A servo's output shaft is a plain splined rod. This part gives it a bearing seat and a surface to seal on. Sizes in mm, heights from the gear wheel on which it stands.

- Rod: brass, 15 straight teeth, 8 over tips, 7 at the roots, running right through. The joint must be watertight.
- Ball bearing: 10 bore, from height 3.4 to 8.4. It is fixed in the cover, which is lowered over this part, and carries up to 660 N. It must also stop the shaft from rising more than 0.3.
- O-ring: 1 mm cord, bore 9.5, in an 11.45 housing, centred at height 9.25.
- Cover's hole above it: 10.2.
- A neighbouring wheel passes 5.55 from the axis, up to height 3.3.
- The arm's hub begins at height 12.3.
- 20,000 a year.

Journal, seal land and pilot hole have to run true to each other, so they are cut in one holding from brass bar. The spline is then broached right along that hole.

The bore is 0.02 mm clear of the rod's tips and roots and 0.01 mm clear of its flanks, room for a retaining compound that also seals the teeth. From below there is a shoulder of 10.8 mm diameter up to height 3.1. It clears the passing wheel by 0.15 mm, and meets the bearing's inner ring after 0.3 mm of rise. The step is 0.4 mm high; its hold on the ring's rounded corner needs a test.

The journal is 9.99 mm, a sliding fit, so no press force crosses the balls when the cover goes on. The seal's land is 9.8 mm, smaller than the journal, so the bearing passes over it without scoring it. In its housing the O-ring has 0.83 mm of gap, a squeeze of 17%. A cone ends the part at 11.6 mm, clear of the arm. Its tip is 8.6 mm wide, as the hole measures 8.04 mm across the grooves: with a tip of 7.8 mm these would break through the last 0.14 mm and leave 15 sharp points. The 8.6 mm leave a wall of 0.28 mm and still enter the O-ring freely.

CAD program (CadQuery, mm):

```python
"""Shaft collar. The upper journal and the O-ring's land. A piece of its own, as no cutter of the spline could stop at its cone.
The part's origin lies on the gear wheel; constants ending in _Z and _TOP are heights from the servo's floor, 44.2 lower."""

import math
import cadquery as cq

EDGE, CHAMFER = 0.15, 0.3  # broken edge; lead-in
FLOAT, GEAR_GAP = 0.3, 0.4  # end play of each gear and of the output; room between wheels that overlap
FIRST_Z, FIRST_WHEEL_T, SECOND_WHEEL_T, THIRD_FACE, THIRD_WHEEL_T = 34.7, 1.2, 2.4, 5.5, 2.6
SECOND_Z = FIRST_Z + FIRST_WHEEL_T + GEAR_GAP
THIRD_Z = SECOND_Z + SECOND_WHEEL_T + GEAR_GAP
GEAR_TOP = THIRD_Z + THIRD_FACE + THIRD_WHEEL_T
UPPER_BEARING = (10, 19, 5)
JOURNAL_PLAY = 0.01  # on diameter: the journal slides into the bearing's inner ring
UPPER_Z = GEAR_TOP + GEAR_GAP
OUT_TOP = THIRD_Z + THIRD_FACE - GEAR_GAP
SHOULDER_D = 10.8
BOND_GAP = 0.02
COLLAR_D, COLLAR_Z, COLLAR_TIP_D, COLLAR_TOP = 9.8, 54.6, 8.6, 55.8  # the bearing passes clear over the collar, on which the O-ring seals; the tip leaves a wall round the grooves
SPLINE_D, SPLINE_ROOT, SPLINE_TEETH = 8, 7, 15  # 8 mm, 15-tooth large-scale servo spline
SPLINE_MODULE, SPLINE_ANGLE = 0.5, 30  # flanks as ISO 4156: tooth and groove are equally wide on the pitch circle


def polar(r, angle):
    return (r * math.cos(math.radians(angle)), r * math.sin(math.radians(angle)))


def spline(grow=0):
    """The straight-flanked serration, moved outward by grow."""
    pitch_r, lean = SPLINE_MODULE * SPLINE_TEETH / 2, math.tan(math.radians(SPLINE_ANGLE))
    flank = [(r, 90 / SPLINE_TEETH - math.degrees((r - pitch_r) * lean / r)) for r in (SPLINE_ROOT / 2, SPLINE_D / 2)]
    tooth = [(r, -a) for r, a in flank] + flank[::-1]
    points = [polar(r + grow, k * 360 / SPLINE_TEETH + a) for k in range(SPLINE_TEETH) for r, a in tooth]
    return cq.Workplane("XY").polyline(points).close()


JOURNAL_D, JOURNAL_Z, JOURNAL_TOP = UPPER_BEARING[0] - JOURNAL_PLAY, UPPER_Z - FLOAT, UPPER_Z + UPPER_BEARING[2] - 2 * FLOAT
COLLAR_BLANK = [(d / 2, z - OUT_TOP) for d, z in (
    (SHOULDER_D - 2 * EDGE, OUT_TOP), (SHOULDER_D, OUT_TOP + EDGE), (SHOULDER_D, JOURNAL_Z), (JOURNAL_D, JOURNAL_Z), (JOURNAL_D, JOURNAL_TOP),
    (COLLAR_D, JOURNAL_TOP + CHAMFER), (COLLAR_D, COLLAR_Z), (COLLAR_TIP_D, COLLAR_TOP))]

result = (
    cq.Workplane("XZ")
    .polyline([(0, 0), *COLLAR_BLANK, (0, COLLAR_TOP - OUT_TOP)])
    .close()
    .revolve(360, (0, 0), (0, 1))
    .cut(spline(BOND_GAP).extrude(COLLAR_TOP - OUT_TOP))
)
```
